The last joint of a robot arm must be as flat as possible. This part holds its motor and stands between the arm's bracket (face at z = 0) and the gear.

- Bracket: pocket 54 mm across, 13 mm deep; eight M3 threads on a 70 mm circle, the first at 22.5°. The screws come through the gear.
- Gear: 76 mm outside, seats at z = 10, and centres on a 50 mm bore, 1.7 mm deep. Its wave generator starts at z = 12.
- Stator: 50 mm outside, z = −2.5 to 3.5, windings 3 mm beyond each end.
- Rotor: a cup-shaped hub, open toward the gear, 20 mm bore, its rim at z = 3.5 and its inner floor at z = −3.5. Its 6 mm shaft runs in two bearings 6 × 13 × 5.
- Loads from the tool: about 16 N m tilting, 38 N m twisting.
- 200 a year.

The bearings need 10 mm of length, and there are only 10 mm between bracket and gear. I put them inside the rotor. A boss 18 mm across stands in the hub's 20 mm bore and holds both bearings side by side, from z = −1 to 9.

The blank is turned from 6061-T6. The stator's room round the boss is then milled: 50 mm wide down to z = 3.5, where a step to 48 mm stops the stator. A 4.5 mm web closes it, 0.5 mm from the windings; the last 1.5 mm of it are the gear's spigot.

A spigot of 53.97 mm, 3 mm long, centres the housing in the bracket's pocket. On the other side one of 49.97 mm, 1.5 mm high, centres the gear.

The tool's load doesn't pass through the web. It goes through the solid rim, 13 mm wide, which the eight long screws clamp between gear and bracket. Twisting asks 38 / 0.035 / 8 = 136 N of friction at each screw. A lip of 10.5 mm bore keeps the bearings from moving toward the gear.

The model, in build123d:

```python
"""Tool housing."""

import math
from types import SimpleNamespace as Sizes
from build123d import *

EDGE = 0.5  # lead-in chamfer
SLIP = 0.03  # a pilot's clearance
TIGHT = 0.02  # a press fit's interference; the small bearings here get half
BOLTS = 8  # screws in the bolt circle
HALF_STEP = 180 / BOLTS
POINT = 140  # drill point
PITCH = {3: 0.5, 4: 0.7, 5: 0.8, 6: 1, 8: 1.25, 10: 1.5}
CLEAR = {2.2: 2.4, 3: 3.4, 4: 4.5, 5: 5.5, 6: 6.6, 8: 9, 10: 11}
COUNTERBORE = {3: 6, 4: 8, 5: 10, 6: 11}
TOOL = Sizes(d=76, pocket=54, pocket_depth=13, spigot=3, housing=10, web=3, gear_pilot=50, circle=70, screw=(3, 30), screw_sink=3.2, bevel=3,
             stator=50, stack=6, winding=3, rotor=30, hub=24, hub_bore=20, boss=18, journal=6, stub=5, journal_bearing=13, bearing_width=5,
             shaft_head=9, shaft_collar=11, shaft_start=-10, shaft_end=18, magnet=(6, 2.5),
             star=44, star_root=24, star_arm=(4, 1.5), star_arms=4, star_bore=14, star_sheet=0.8, clip_edge=0.9,
             cup=44, wave_z=12, gear_top=18.5, bearing_split=58, bearing_top=25.5, face=26, flange_pilot=40, flange_screw=(3, 8), flange_sink=4.5, flange_pin=(4, 8),
             solenoid=(10, 10, 16), solenoid_depth=12.5, solenoid_radius=28.5, solenoid_angle=-45, plunger=3, stroke=4, ratio=100, rated=16, peak=37)


def steps(z, *lands):
    """(radius, z) corners of a stepped surface from z upward; a land is (diameter, z at its end)."""
    corners = []
    for d, end in lands:
        corners += [(d / 2, z), (d / 2, end)]
        z = end
    return corners


def profile(outside, inside, edge=EDGE):
    """The closed half section of a round piece, with its square outer corners chamfered."""
    loop, corners = outside + inside[::-1], []
    for before, here, after in zip(loop[-1:] + loop, loop, loop[1:] + loop[:1]):
        come, go = Vector(here) - Vector(before), Vector(after) - Vector(here)
        if edge and here[0] > 0 and come.normalized().cross(go.normalized()).Z > 0.99 and min(come.length, go.length) > 0.2:
            c = min(edge, 0.4 * come.length, 0.4 * go.length)
            corners += [(p.X, p.Y) for p in (Vector(here) - come.normalized() * c, Vector(here) + go.normalized() * c)]
        else:
            corners.append(here)
    return corners


def half_section(corners):
    return Face(Wire.make_polygon([(r, 0, z) for r, z in corners]))


def polar(radius, angle):
    return radius * math.cos(math.radians(angle)), radius * math.sin(math.radians(angle))


def circle_of(d, count=BOLTS, start=0):
    return [polar(d / 2, start + 360 * k / count) for k in range(count)]


def holes(kind, d, depth, points, face, counterbore=0, through=False, tip=POINT, pitch=None):
    """Holes that go into face, against its normal. kind: plain, clear (for a screw of d), tapped or reamed; a blind tapped hole is drilled deeper."""
    pitch = pitch or PITCH.get(d, 0)
    drill = {"plain": d, "reamed": d, "clear": CLEAR.get(d), "tapped": d - pitch}[kind]
    drill_depth = depth + (2.5 * pitch if kind == "tapped" and not through else 0)
    return Sizes(kind=kind, d=d, pitch=pitch, depth=depth, drill=drill, drill_depth=drill_depth, points=points, face=face, counterbore=counterbore, through=through, tip=tip)


def drill(*sets):
    """Cuts sets of holes into the piece that is being built."""
    for h in sets:
        lands = [(h.drill, -h.depth)] if h.drill_depth > h.depth else []
        lands += [(h.d if h.kind == "tapped" else h.drill, -h.counterbore)] + ([(COUNTERBORE[h.d], 0)] if h.counterbore else [])
        tip = 0 if h.through else h.drill / 2 / math.tan(math.radians(h.tip / 2))
        tool = Solid.revolve(half_section([(0, -h.drill_depth - tip), *steps(-h.drill_depth, *lands), (0, 0)]), 360, Axis.Z)
        add([h.face.location * Pos(x, y) * tool for x, y in h.points], mode=Mode.SUBTRACT)


def bottom(z):
    return Plane((0, 0, z), x_dir=(1, 0, 0), z_dir=(0, 0, -1))


TOOL_SCREW_PLACES = circle_of(TOOL.circle, start=HALF_STEP)
TOOL_STACK_Z = -TOOL.spigot + 0.5
TOOL_WEB_Z = TOOL.housing - TOOL.web
TOOL_BEARING_Z = TOOL.housing - 1 - 2 * TOOL.bearing_width
TOOL_NOSE = 1.5
TOOL_CASE_HOLES = holes("clear", TOOL.screw[0], TOOL.housing, TOOL_SCREW_PLACES, bottom(0), through=True)


def tool_housing_profile():
    """The turned blank, before the stator's room is milled round the bearing boss."""
    t, end = TOOL, TOOL.housing + TOOL_NOSE
    inside = steps(-t.spigot, (t.stator, TOOL_BEARING_Z), (t.journal_bearing - TIGHT / 2, t.housing - 1), (t.journal_bearing - 2.5, end))
    return profile(steps(-t.spigot, (t.pocket - SLIP, 0), (t.d, t.housing), (t.gear_pilot - SLIP, end)), inside)


TOOL_STATOR_ROOM = [(TOOL.stator, TOOL_STACK_Z + TOOL.stack), (TOOL.stator - 2, TOOL_WEB_Z)]

with BuildPart() as part:
    revolve(half_section(tool_housing_profile()), Axis.Z)
    revolve(half_section(profile(steps(TOOL_BEARING_Z, *TOOL_STATOR_ROOM), steps(TOOL_BEARING_Z, (TOOL.boss, TOOL_WEB_Z)), 0)), Axis.Z, mode=Mode.SUBTRACT)
    drill(TOOL_CASE_HOLES)

result = part.part
```
